This is the little-finger side of the frame that carries a robot hand's palm above its motor box. From the middle of the box's top (y back, z up, mm), it stands on M3 threads at y ±29, 46 out from the middle, and its outer face is flush with the box at 52.5, whose side plates end at z −4; it holds three 5 mm rods, round which twelve motors in the box draw the hand's tendons with up to 50 N each for as long as a grip lasts, at z 7, y −39, −14.5 and 36, the palm's side (40 out) by M3 at (−20, 30.5) and (−12, 44.4), a spring deck (41.5 out) by M3 at (−13.8, 18.3) and (5.2, 47.2), and a rear plate (41.5 out) at (19.5, 35.5) and (34.8, 19), and it keeps a 4 mm pin in the palm at (−29.5, 14). It takes half of a 30 N push on the palm, 88 above the box, whose motors may reach 71 °C; five a year.

Eleven fixings in one side view suggest an A-frame: one leg along the leaning palm, one down the rear slope, and a tie across the box. A 3 mm skin, flush with the box, joins them. Behind it the front leg is thickened to 11 mm and the rear leg to the same inner face, so both meet the deck and the rear plate squarely. A triangular window opens the middle.

Half the push gives 15 × 88 = 1.3 N m, or about 23 N on a foot screw over the 58 mm between the feet. The tendons press the frame down much harder, with up to 12 × 50 = 600 N. If the four feet of both brackets took that alone, each would bear 150 N at 3.75 mm from the skin: 560 N mm on a root 9 wide and 7 high, or 7.7 MPa across the layers, which PLA holds when cold. Each foot is a 7 mm high block, with a 6.2 mm driver's way down to its screw. Two lugs 4 mm thick reach in to the palm's side with countersunk screws, and a small tab covers the end of the palm's pin.

At five a year I print it in PLA, flat on its outer face, so the layers lie in the plane of the frame. The feet stand on warm plastic: creep there is the risk, and it is to be tested, with 150 N on each foot and the motors at 71 °C, since PLA softens near 60 °C. If the feet sag, the bracket must be printed in ABS.

CAD program (CadQuery, mm):

```python
"""Wrist bracket left. The origin lies 114 below the middle of the box's top; x runs toward the thumb, so this part lies at negative x."""

import math

import cadquery as cq

CLEAR_3 = 3.4
ISO_SINK_3 = 6.72
SLIP = 0.3  # round a pin, rod or nut in a hole that is left as printed
LEAD_IN = 0.3
RUN = 0.2
PALM_ORIGIN, PALM_LEAN = (0, -44, 133), 30
FRAME_HALF = 40
HEEL_PIN = (15, 3)
LUG_PALM_Y = 15
LUGS_LEFT = (22, 38)
RACK_BACK = 24
BOX_IN = 49.5
BOX_OUT = 52.5
SIDE_HALF = 36
SIDE_H = 110
RACK_TOP = 114
FOOT_SCREW = (46, 29)
ROD_D = 5
ROD_Z = 121
ROD_Y = (-39, -14.5, 36)
ARM_IN = 41.5
ARM_Y = (22, 33)
ARM_FRONT = 19.5
LUG_OUT = 44
BRACKET = [(-32, SIDE_H + RUN), (-32, RACK_TOP), (-44.5, 117), (-44.5, 125), (-24, 126), (-1, 165), (16, 162.5), (43, 133), (43, 116), (SIDE_HALF, SIDE_H + RUN)]
BRACKET_WINDOW, ARM_EDGE = [(6.5, 152.5), (24, 135.5), (-2, 134.5)], 1.2
DECK_SCREWS = [(26.5, 14.5), (28.5, 49)]  # y, z in the palm's frame
SLOPE_FROM, SLOPE_ANGLE, SLOPE_SCREWS, SLOPE_SPAN, SLOPE_T = (19.5, 149.5), 47, (0, 22.5), (-7, 27), 8
DECK_Z = (8.6, 54)


def leaning(origin, angle):
    """A (y, z) sketch plane that leans down toward +y; its normal is +x."""
    a = math.radians(angle)
    return cq.Plane(origin=origin, xDir=(0, math.cos(a), -math.sin(a)), normal=(1, 0, 0))


PALM = leaning(PALM_ORIGIN, PALM_LEAN)
SLOPE = leaning((0, *SLOPE_FROM), SLOPE_ANGLE)  # y runs down the rear slope


def outer_point(frame, y, z):
    """A point of a leaning frame as (z, y), for a workplane that faces -x."""
    p = frame.toWorldCoords((y, z))
    return p.z, p.y


def facing_out(x):
    return cq.Workplane("ZY", origin=(x, 0, 0))


plate = (
    cq.Workplane("YZ", origin=(-BOX_IN, 0, 0))
    .polyline(BRACKET).close()
    .extrude(BOX_IN - BOX_OUT)
    .edges("|X").fillet(1.5)
)
arm = (
    cq.Workplane(PALM).workplane(offset=-ARM_IN)
    .polyline([(ARM_FRONT, 7.5), (ARM_Y[0] + 2, 2), (ARM_Y[1] - 1, -0.5), (ARM_Y[1] + 3, 2), (ARM_Y[1] + 3, 7), (ARM_Y[1], 10), (ARM_Y[1], DECK_Z[1]),
               (ARM_FRONT, DECK_Z[1] - 4)])
    .close()
    .extrude(ARM_IN - BOX_OUT)
)
slope_from, slope_to = SLOPE_SPAN[0] - 7, SLOPE_SPAN[1]
slope = (
    cq.Workplane(SLOPE).workplane(offset=-ARM_IN)
    .moveTo((slope_from + slope_to) / 2, 0)
    .rect(slope_to - slope_from, SLOPE_T)
    .extrude(ARM_IN - BOX_IN)
)
window = (
    cq.Workplane("YZ", origin=(-ARM_IN, 0, 0))
    .polyline(BRACKET_WINDOW).close()
    .extrude(ARM_IN - BOX_OUT)
    .edges("|X").fillet(1)
)
arm_edge = (
    cq.Workplane(cq.Plane(PALM.origin, PALM.zDir, PALM.yDir)).workplane(offset=7)
    .polyline([(-BOX_OUT + ARM_EDGE, ARM_FRONT), (-BOX_OUT, ARM_FRONT), (-BOX_OUT, ARM_FRONT + ARM_EDGE)])
    .close()
    .extrude(DECK_Z[1] - 7)
)
bracket = plate.union(arm).union(slope).cut(window).cut(arm_edge)

feet = (
    cq.Workplane("XY", origin=(0, 0, RACK_TOP))
    .pushPoints([(-(ARM_IN + 0.5 + BOX_IN) / 2, end * (RACK_BACK + 33) / 2) for end in (-1, 1)])
    .rect(BOX_IN - ARM_IN - 0.5, 33 - RACK_BACK)
    .extrude(ROD_Z - RACK_TOP)
)
bracket = bracket.union(feet)

for z in LUGS_LEFT:
    profile = (
        cq.Sketch()
        .polygon([(LUG_PALM_Y - 4.5, z - 4.5), (ARM_Y[0] - 0.3, z - 4.5), (ARM_Y[0] - 0.3, z + 4.5), (LUG_PALM_Y - 4.5, z + 4.5), (LUG_PALM_Y - 4.5, z - 4.5)])
        .vertices("<X").fillet(4.4)
    )
    lug = cq.Workplane(PALM).workplane(offset=-FRAME_HALF).placeSketch(profile).extrude(FRAME_HALF - LUG_OUT)
    bracket = bracket.union(lug)

pin_y, pin_z = HEEL_PIN  # a tab shuts the heel pin in
profile = (
    cq.Sketch()
    .polygon([(pin_y - 2.5, pin_z - 2.5), (ARM_Y[0] - 0.3, pin_z - 0.5), (ARM_Y[0] - 0.3, pin_z + 6), (pin_y - 2.5, pin_z + 2.5), (pin_y - 2.5, pin_z - 2.5)])
    .vertices("<Y").fillet(2.4)
)
tab = cq.Workplane(PALM).workplane(offset=-FRAME_HALF).placeSketch(profile).extrude(FRAME_HALF - LUG_OUT)
bracket = bracket.union(tab)

bracket = (
    bracket.copyWorkplane(facing_out(-LUG_OUT))
    .pushPoints([outer_point(PALM, LUG_PALM_Y, z) for z in LUGS_LEFT])
    .cskHole(CLEAR_3, ISO_SINK_3, 90, LUG_OUT - FRAME_HALF)
)

foot_screws = [(-FOOT_SCREW[0], end * FOOT_SCREW[1]) for end in (-1, 1)]
bracket = (
    bracket.copyWorkplane(cq.Workplane("XY", origin=(0, 0, ROD_Z)))
    .pushPoints(foot_screws)
    .hole(CLEAR_3, ROD_Z - RACK_TOP)
)
driver = cq.Workplane("XY", origin=(0, 0, ROD_Z)).pushPoints(foot_screws).circle(6.2 / 2).extrude(30)
bracket = bracket.cut(driver)  # driver's way to the foot screw

low, high = (outer_point(PALM, y, z) for y, z in DECK_SCREWS)
upper, lower = (outer_point(SLOPE, y, 0) for y in SLOPE_SCREWS)
depth = BOX_OUT - ARM_IN
bracket = (
    bracket.copyWorkplane(facing_out(-BOX_OUT))
    .pushPoints([(ROD_Z, y) for y in ROD_Y])
    .cskHole(ROD_D + SLIP, ROD_D + SLIP + 2 * LEAD_IN, 90, depth)
)
bracket = (
    bracket.copyWorkplane(facing_out(-BOX_OUT))
    .pushPoints([low, lower])
    .cskHole(CLEAR_3, ISO_SINK_3, 90, depth)
)
bracket = (
    bracket.copyWorkplane(facing_out(-BOX_OUT))
    .pushPoints([high, upper])
    .hole(CLEAR_3, depth)
)

result = bracket
```
